In a robot's forearm joint a fixed cable sleeve passes through the turning output of a reducer. This ring keeps the grease behind it, and also presses a thin drive plate onto that output.

Datum: front face of the drive plate; positive forward; mm.
- Sleeve: 30 across, fixed, on the axis.
- Shaft seal: 30 × 42 × 7.
- Drive plate: 0.5 thick, on the reducer's output, which has twelve M5 threads, 8 deep, on a circle of 72. Screws are 16 long.
- Hub round it: bore 82, turning with it. The hub is shifted by hundredths while it is trued, with these screws snug, and the seal should follow.
- Peak torque through the drive plate: 212 N m.
- Needed: 300 a year.

The ring works as a thick washer for twelve screws and as a seat for one seal. At 9 mm thick it spreads the screws' force over the drive plate and leaves 6.5 mm of the 16 mm screws in the output's threads.

The torque asks for 212 / 0.036 = 5.9 kN of grip at the screw circle, about 490 N at each screw. With friction of 0.15 that is 3.3 kN of clamping each, well within an M5.

The outside is 81.85 mm, so it has 0.15 mm of play in the hub, 0.075 mm to each side. A shift of hundredths can be lost in that play, so the ring follows the hub only roughly: the seal may sit up to 0.075 mm off the hub's axis, which its lip takes up. The screw holes are 5.5 mm, which allows that shift.

The seal goes into a 42 mm bore, 7 mm deep, against a 2 mm lip. The lip's 34 mm hole clears the sleeve by 2 mm. The seal shuts only the gap at the sleeve, so the ring's rear face is bedded on the drive plate in silicone sealant, which keeps grease from creeping out between them. Rim and seal bore are turned in one chucking, so they run true to each other. 6061 is strong enough and easy to turn.

The part in CadQuery (millimetres):

```python
"""Seal carrier. Z points forward; the drive plate's front face, the datum, lies at z = 193.5."""

import cadquery as cq

EDGE = 0.5  # chamfer on the turned edges
CLEARANCE = {3: 3.4, 4: 4.5, 5: 5.5, 6: 6.6, 8: 9, 10: 11, 12: 13.5, 16: 18}

REDUCER_4_OUT = 25
REDUCER_4_OUT_SCREWS = (5, 72, 12)  # thread, pitch circle, count
SLEEVE_4 = {"d": 30, "bore": 24, "length": 110, "flange": 37, "t": 3}
SEAL_4_INNER = (30, 42, 7)
REDUCER_4_SEAT = 168
DRIVE_PLATE = (46, 139, 0.5)
HUB_BORE = 82
SEAL_CARRIER_T = 9

DRIVE_PLATE_AT = REDUCER_4_SEAT + REDUCER_4_OUT
HUB_AT = DRIVE_PLATE_AT + DRIVE_PLATE[2]

# Ring with a lip in front of the seal's seat
seal_seat = cq.Workplane("XY", origin=(0, 0, HUB_AT)).circle(SEAL_4_INNER[1] / 2).extrude(SEAL_4_INNER[2])
part = (
    cq.Workplane("XY", origin=(0, 0, HUB_AT))
    .circle((HUB_BORE - 0.15) / 2)
    .circle((SLEEVE_4["d"] + 4) / 2)
    .extrude(SEAL_CARRIER_T)
    .cut(seal_seat)
)

# Broken edges: both ends of the lip's bore, the rear face, the front rim
part = part.edges(cq.selectors.RadiusNthSelector(0)).chamfer(EDGE)
part = part.faces("<Z").edges().chamfer(EDGE)
part = part.faces(">Z").edges(cq.selectors.RadiusNthSelector(-1)).chamfer(EDGE)

# Clearance holes for the reducer's output screws
m, pcd, count = REDUCER_4_OUT_SCREWS
result = (
    part.faces(">Z")
    .workplane(origin=(0, 0, HUB_AT + SEAL_CARRIER_T))
    .polarArray(pcd / 2, 0, 360, count)
    .hole(CLEARANCE[m])
)
```
